This is the left wall of a cabinet's lower cupboard, 3,000 a year, for a dry room. It carries about 700 N down, and 25 N on each shelf pin.

Measure y forward from the rear line and z from the ground. The inner face lies 616 mm left of the middle.

- Worktop underside: z = 785. Cupboard floor: centred at z = 76. Both joints use cam bolts at y = 44 and 236, and 8 mm dowels at 140 and 300; the floor's edge holds its own cams.
- Front post: rear face at y = 325; cam bolts at z = 135 and 735, dowels at 167 and 703.
- Outside: plinth screws at z = 44, y = 71.5, 171.5 and 271.5; rear strip screws at y = 62, z = 135, 435 and 735. All are 4 mm.
- Shelf pins, 5 mm: y = 47 and 239, z = 305.5 and 540.5, adjustable by 32 either way.
- Back panel: 3 mm, front face at y = 20.
- Foot: 3 mm high, y = 45.

Cams are 15 mm with 34 mm reach.

Strength is no issue: 700 N on an 18 x 325 mm section is 0.12 MPa. The fittings set the thickness. A 15 mm cam needs a pocket 13.5 mm deep, and 18 mm MDF leaves 4.5 behind it.

The board is 782 mm high and runs past the cupboard floor to the foot, so the rear load goes straight to the ground. Cam pockets for worktop and post open on the inner face, out of sight from the side of the cabinet.

The same face has twelve 5 mm pin holes, 10 deep, in groups of three at 32 mm pitch. It also has countersunk holes for the six screws that hold plinth and rear strip from within, so no heads show outside. A groove 3.4 mm wide and 6 deep takes the back with 0.4 mm of play. It runs the full height, so the cutter needs no stop and the back can slide in from above.

The part in OpenSCAD (millimetres):

```openscad
// Left base side.

$fn = 96;

BASE_HEIGHT = 810;
THICK = 25;
BOARD = 18;
PLINTH_DEPTH = 368;
PLINTH_TOP = 85;
GLIDE_H = 3;
GLIDE_Y = -45;
BASE_FRONT = -325;  // front edge of the side
BACK_Y = -20;
GROOVE_W = 3.4;
GROOVE_D = 6;
BASE_UNDER = BASE_HEIGHT - THICK;
BOTTOM_Z = PLINTH_TOP - BOARD;
BASE_MID = (PLINTH_TOP + BASE_UNDER) / 2;
PLINTH_MID = (GLIDE_H + PLINTH_TOP) / 2;
PLINTH_IN = THICK - PLINTH_DEPTH;
CAM_D = 15;
CAM_DEPTH = 13.5;
CAM_REACH = 34;
BOLT_PILOT = 5;
BOLT_BORE = 8;
DOWEL_D = 8;
FACE_DEPTH = 12;
EDGE_DEPTH = 19;
BASE_ROW = [[-44, -236], [-140, -300]];  // cams, then dowels
BASE_POST_ROW = [[-300, 300], [-268, 268]];
STRIP_SCREW_Y = -62;
PLINTH_SCREW_PITCH = 100;
FITTING_SCREW_LENGTH = 16;
FITTING_SCREW_PILOT = 2.5;
BOARD_SCREW_D = 4;
BOARD_SCREW_CLEAR = 4.5;
BASE_SHELF_Z = [310, 545];
BASE_PIN_Y = [-239, -47];
PIN_PITCH = 32;
PIN_D = 5;  // 5 mm shelf pin
PIN_DEPTH = 10;
PIN_DROP = 4.5;

DEPTH = -BASE_FRONT;
LENGTH = BASE_UNDER - GLIDE_H;
MID_Y = BASE_FRONT / 2;
MID_Z = (GLIDE_H + BASE_UNDER) / 2;

head_cams = BASE_ROW[0];
head_dowels = BASE_ROW[1];
post_cams = [for (z = BASE_POST_ROW[0]) BASE_MID + z];
post_dowels = [for (z = BASE_POST_ROW[1]) BASE_MID + z];

eps = 0.01;

// Each face takes its children at the given points, with z pointing out of the board
module inner(points) {
    for (p = points)
        translate([BOARD / 2, p[0], p[1]]) rotate([0, 90, 0]) children();
}

module head(ys) {
    for (y = ys)
        translate([0, y, BASE_UNDER]) children();
}

module foot(ys) {
    for (y = ys)
        translate([0, y, GLIDE_H]) rotate([180, 0, 0]) children();
}

module front(zs) {
    for (z = zs)
        translate([0, BASE_FRONT, z]) rotate([90, 0, 0]) children();
}

module hole(d, depth) {
    translate([0, 0, -depth]) cylinder(d = d, h = depth + eps);
}

// 90 degree countersink on a through hole
module csk_hole(d, csk_d) {
    hole(d, BOARD + eps);
    translate([0, 0, -csk_d / 2])
        cylinder(r1 = 0, r2 = csk_d / 2 + eps, h = csk_d / 2 + eps);
}

module side() {
    difference() {
        translate([-BOARD / 2, BASE_FRONT, GLIDE_H]) cube([BOARD, DEPTH, LENGTH]);

        // Dowel holes, bolt holes and cam pockets for the top and the front post
        head(head_dowels) hole(DOWEL_D, EDGE_DEPTH);
        head(head_cams) hole(BOLT_BORE, CAM_REACH);
        front(post_dowels) hole(DOWEL_D, EDGE_DEPTH);
        front(post_cams) hole(BOLT_BORE, CAM_REACH);
        inner([for (y = head_cams) [y, BASE_UNDER - CAM_REACH]])
            hole(CAM_D, CAM_DEPTH);
        inner([for (z = post_cams) [BASE_FRONT + CAM_REACH, z]])
            hole(CAM_D, CAM_DEPTH);

        // Dowel holes, and pilots for the bolts, for the end of the bottom
        inner([for (y = head_dowels) [y, BOTTOM_Z + BOARD / 2]])
            hole(DOWEL_D, FACE_DEPTH);
        inner([for (y = head_cams) [y, BOTTOM_Z + BOARD / 2]])
            hole(BOLT_PILOT, FACE_DEPTH);

        // Shelf pins
        inner([for (y = BASE_PIN_Y, z = BASE_SHELF_Z, k = [-1:1])
               [y, z - PIN_DROP + k * PIN_PITCH]])
            hole(PIN_D, PIN_DEPTH);

        // Countersunk screws into the plinth and the strip
        inner([for (k = [-1:1]) [PLINTH_IN / 2 + k * PLINTH_SCREW_PITCH, PLINTH_MID]])
            csk_hole(BOARD_SCREW_CLEAR, 2 * BOARD_SCREW_D);
        inner([for (z = concat([BASE_MID], post_cams)) [STRIP_SCREW_Y, z]])
            csk_hole(BOARD_SCREW_CLEAR, 2 * BOARD_SCREW_D);

        // Pilot for the glide
        foot([GLIDE_Y]) hole(FITTING_SCREW_PILOT, FITTING_SCREW_LENGTH + 1);

        // Groove for the back
        translate([BOARD / 2 - GROOVE_D, BACK_Y, GLIDE_H - GROOVE_W])
            cube([GROOVE_D + eps, GROOVE_W, LENGTH + 2 * GROOVE_W]);
    }
}

// The solid is centred on the origin; points in the side are heights and depths in the cabinet
translate([0, -MID_Y, -MID_Z]) side();
```
